Each drive wheel of a reception robot hangs on a sprung arm, so that it keeps its grip on uneven floors. This is the right one.

Datum: wheel axle, 50 mm above the floor; distances ahead of it and above it.

- Axle: 10 mm, in two 6000 bearings (26 x 8 mm), with a 14 mm collar on the wheel's side.
- Gear motor on the inner side: four M4 x 45 screws on a 34 mm square, reaching 9 mm into the arm; 4 N m peak.
- The wheel's inner face is 31 mm from the motor's face.
- Pivot: 86 ahead, 25 below; a 10 mm shoulder screw, shank 20 mm, head 16 x 7 mm, in a bronze bush 16 mm outside and 16 long.
- Spring: 68 N down, 42 ahead, 8 above, round the head of an M6 screw.
- A fixed 8 mm pin, 64 ahead and 17 below, must stop the arm at 5.5 degrees each way.
- More than 70 ahead, stay under 5 above. Floor clearance 10 mm.
- 400 a year.

The bores decide this part; strength hardly matters. A tyre load of about 55 N at 86 mm is only 4.7 N m. But axle and pivot must stay parallel, and the motor needs a true face, so I mill the arm from aluminium flat bar.

It is 28 mm thick: a 3 mm lip, two 8 mm bearings and 9 mm between them. That sets the bearings 17 mm apart and leaves 3 mm to the wheel. The 26 mm seat is bored from the motor's side, and a 22 mm hole through the lip clears the axle's collar.

At the pivot, a recess 18 mm wide and 8.2 mm deep hides the screw's head, with the bush's 16 mm bore behind it. The head is no wider than that bore, so only the bush's end can bear on it. I have the bush pressed in from the motor's side with a flat 17 mm punch, which lands on the recess's floor and so leaves the bush flush with it. The arm then has 0.2 mm of play along the 20 mm shank; the bore is 19.8 mm long, and a bush at its far end would add 3.8 mm. The stop is a plain 12.5 mm hole round the 8 mm pin. It allows 2.25 mm each way at 23.4 mm from the pivot, which is 5.5 degrees. The outline drops toward the pivot, to pass under the foot's plate.

CAD program (CadQuery, mm):

```python
"""Right swing arm. It lies on its wheel side, z = 0, with the axle along z; x runs aft, so what lies ahead is negative, and y runs up."""

import cadquery as cq

WHEEL_D = 100
SWING_T = 28
SWING_LIP = 3
SWING_HOLE = 22
SWING_THREAD = 11
SWING_OUTLINE = [(23, 23, 6), (-23, 23, 6), (-23, 8, 7), (-56, 8, 3), (-98, -15, 10), (-98, -37, 10), (-76, -37, 10), (-30, -23, 10), (23, -23, 6)]  # x, y from the axle, corner radius
PIVOT, PIVOT_BUSH, PIVOT_L = (-86, -25), (10, 16, 16), 20  # from the axle; low and ahead of it, so that driving adds 0.29 of its force to the tyre's load, and braking takes as much off
PIVOT_RECESS = (18, SWING_T - PIVOT_L + 0.2)  # the bush is pressed in flush with its floor
STOP_PIN_AT = (22, 8)
STOP_PIN_HOLE = 12.5
SPRING_Y = -42
SPRING_Z = WHEEL_D / 2 + SWING_OUTLINE[2][1]
SEAT_THREAD = 12
GEARBOX_SCREW = 17
BEARINGS = {"6804": (20, 32, 7), "6000": (10, 26, 8), "625": (5, 16, 5)}  # ISO 15
CORE = {2.5: 2.05, 2.9: 2.3, 3: 2.5, 3.5: 2.8, 4: 3.3, 5: 4.2, 6: 5, 8: 6.8}  # pilot holes and tap drills


def tap_hole(body, d, depth, plane, points):
    """Blind tapped holes down from points on plane: the thread, and three pitches more of its drill."""
    for diameter, length in ((d, depth), (CORE[d], depth + 3 * (d - CORE[d]))):
        body = body.copyWorkplane(cq.Workplane(plane)).pushPoints(points).hole(diameter, length)
    return body


def rounded_plate(corners, thickness):
    """A plate on z = 0 with an outline through corners (x, y, radius)."""
    plate = cq.Workplane("XY").polyline([c[:2] for c in corners]).close().extrude(thickness)
    for x, y, r in corners:
        if r:
            plate = plate.edges(cq.selectors.NearestToPointSelector((x, y, thickness / 2))).fillet(r)
    return plate


_, seat, _ = BEARINGS["6000"]
top = cq.Plane(origin=(0, 0, SWING_T), xDir=(1, 0, 0), normal=(0, 0, 1))
spring_seat = cq.Plane(origin=(SPRING_Y, SPRING_Z - WHEEL_D / 2, SWING_T / 2), xDir=(1, 0, 0), normal=(0, 1, 0))

arm = (
    rounded_plate(SWING_OUTLINE, SWING_T)
    .copyWorkplane(cq.Workplane(top))
    .pushPoints([(0, 0)])
    .cboreHole(SWING_HOLE, seat, SWING_T - SWING_LIP)
    .edges(cq.selectors.NearestToPointSelector((0, 0, SWING_T)))
    .chamfer(0.5)
    .copyWorkplane(cq.Workplane(top))
    .pushPoints([PIVOT])
    .cboreHole(PIVOT_BUSH[1], *PIVOT_RECESS)
    .copyWorkplane(cq.Workplane(top))
    .pushPoints([(PIVOT[0] + STOP_PIN_AT[0], PIVOT[1] + STOP_PIN_AT[1])])
    .hole(STOP_PIN_HOLE)
)
arm = tap_hole(arm, 4, SWING_THREAD, top, [(u * GEARBOX_SCREW, v * GEARBOX_SCREW) for u in (-1, 1) for v in (-1, 1)])
arm = tap_hole(arm, 6, SEAT_THREAD, spring_seat, [(0, 0)])

result = arm
```
